This part lifts a linear rail off the upright steel plate that carries it in a press brake's back gauge, 400 a year. The rail is size 25, 800 mm long and 23 mm wide, with M6 screws every 60 mm up to 360 mm either side of its middle, and a 24 mm rubber buffer follows on an M6 screw at 412 mm each way; all these screws reach 12 mm past the rail's foot. The rail's blocks stand 36 mm high and carry a plate on which a ball-nut housing also sits, reaching 28 mm from the screw's axis, which runs 34 mm off the upright plate; the bar bears half of a sliding gauge of about 75 kg, about 0.4 kN, and the blocks travel 600 mm.

The height follows from the ball screw. The nut housing's face lies 34 + 28 = 62 mm off the upright plate and the blocks take 36 mm, so the rail needs a seat 26 mm high. At any other height, blocks and housing wouldn't meet the same flat plate.

I saw the bar from S235 flat, 40 mm wide and 4 mm thicker than needed, and weld it to the upright plate. The seat is milled afterwards, because welding bends a long bar and the rail would copy the bend.

It is 850 mm long, which carries the 24 mm buffers to their outer edge with 1 mm to spare. The 23 mm rail has 8.5 mm of bar on either side.

Fifteen M6 threads, thirteen for the rail and two for the buffers, are 15 mm deep for screws that enter 12 mm. Their holes stay blind, so the upright plate behind needs no drilling.

CAD program (build123d, mm):

```python
"""Rail bar. Rail bed 25. Origin under the rail, which runs along y."""

import math
from build123d import *

G14, G38, G1, UNF78 = 13.16, 16.66, 33.25, 22.23
RAIL_L = 800
RAIL_HOLES = [60 * k for k in range(-6, 7)]  # rail 25
RAIL_BAR_T = 26
RAIL_BAR_H = 40
RAIL_BAR_L = 850
BUFFER_Y = RAIL_L / 2 + 12
PITCH = {3: 0.5, 4: 0.7, 5: 0.8, 6: 1, 8: 1.25, 10: 1.5, 12: 1.75, 16: 2, 20: 2.5, G14: 1.337, G38: 1.337, G1: 2.309, UNF78: 1.814}
CORE = {3: 2.5, 4: 3.3, 5: 4.2, 6: 5, 8: 6.8, 10: 8.5, 12: 10.2, 16: 14, 20: 17.5, G14: 11.8, G38: 15.25, G1: 30.75, UNF78: 20.5}  # tap drills
Z = Vector(0, 0, 1)
CUT = Mode.SUBTRACT


def facing(at, way, across=None):
    """A place whose z points along way."""
    return Plane(at, x_dir=across, z_dir=way).location


def both(half):
    return (-half, half)


def oblong(us, vs, r=0):
    return [(us[0], vs[0], r), (us[1], vs[0], r), (us[1], vs[1], r), (us[0], vs[1], r)]


def rounded_path(points, radii, closed):
    """Straight lines through points, with an arc at each corner that has a radius."""
    ends, arcs = [], []
    for k, (p, r) in enumerate(zip(points, radii)):
        if not r:
            ends.append((p, p))
            arcs.append([])
            continue
        back, on = (points[k - 1] - p).normalized(), (points[(k + 1) % len(points)] - p).normalized()
        half = math.acos(back.dot(on)) / 2
        ends.append((p + back * (r / math.tan(half)), p + on * (r / math.tan(half))))
        arcs.append([Edge.make_three_point_arc(ends[k][0], p + (back + on).normalized() * (r / math.sin(half) - r), ends[k][1])])
    edges = []
    for k in range(len(points) - (not closed)):
        a, b = ends[k][1], ends[(k + 1) % len(points)][0]
        edges += arcs[k] + ([Edge.make_line(a, b)] if (b - a).length > 1e-6 else [])
    return Wire(edges)


def outline(spots):
    """A sketch from corners (u, v) or (u, v, radius)."""
    return Face(rounded_path([Vector(*s[:2]) for s in spots], [s[2] if len(s) > 2 else 0 for s in spots], True))


def prism(plane, spots, span, mode=Mode.ADD):
    extrude(plane.offset(span[0]) * outline(spots), span[1] - span[0], dir=plane.z_dir, mode=mode)


def along_z(spots, span, mode=Mode.ADD):
    """Extrudes an (x, y) outline."""
    prism(Plane.XY, spots, span, mode)


def block(xs, ys, zs, mode=Mode.ADD):
    along_z(oblong(xs, ys), sorted(zs), mode)


def bosses(points, way, d, length, mode=Mode.ADD):
    with Locations(*[facing(p, way) for p in points]):
        Cylinder(d / 2, length, align=(Align.CENTER, Align.CENTER, Align.MIN), mode=mode)


def drill(points, way, d, depth):
    bosses(points, way, d, depth, CUT)


def tap(points, way, d, depth):
    """Blind tapped holes; the core hole runs two pitches on."""
    drill(points, way, CORE[d], depth + 2 * PITCH[d])
    drill(points, way, d, depth)


with BuildPart() as part:
    block(both(RAIL_BAR_H / 2), both(RAIL_BAR_L / 2), (-RAIL_BAR_T, 0))
    tap([(0, y, 0) for y in RAIL_HOLES + list(both(BUFFER_Y))], -Z, 6, 15)

result = part.part
```
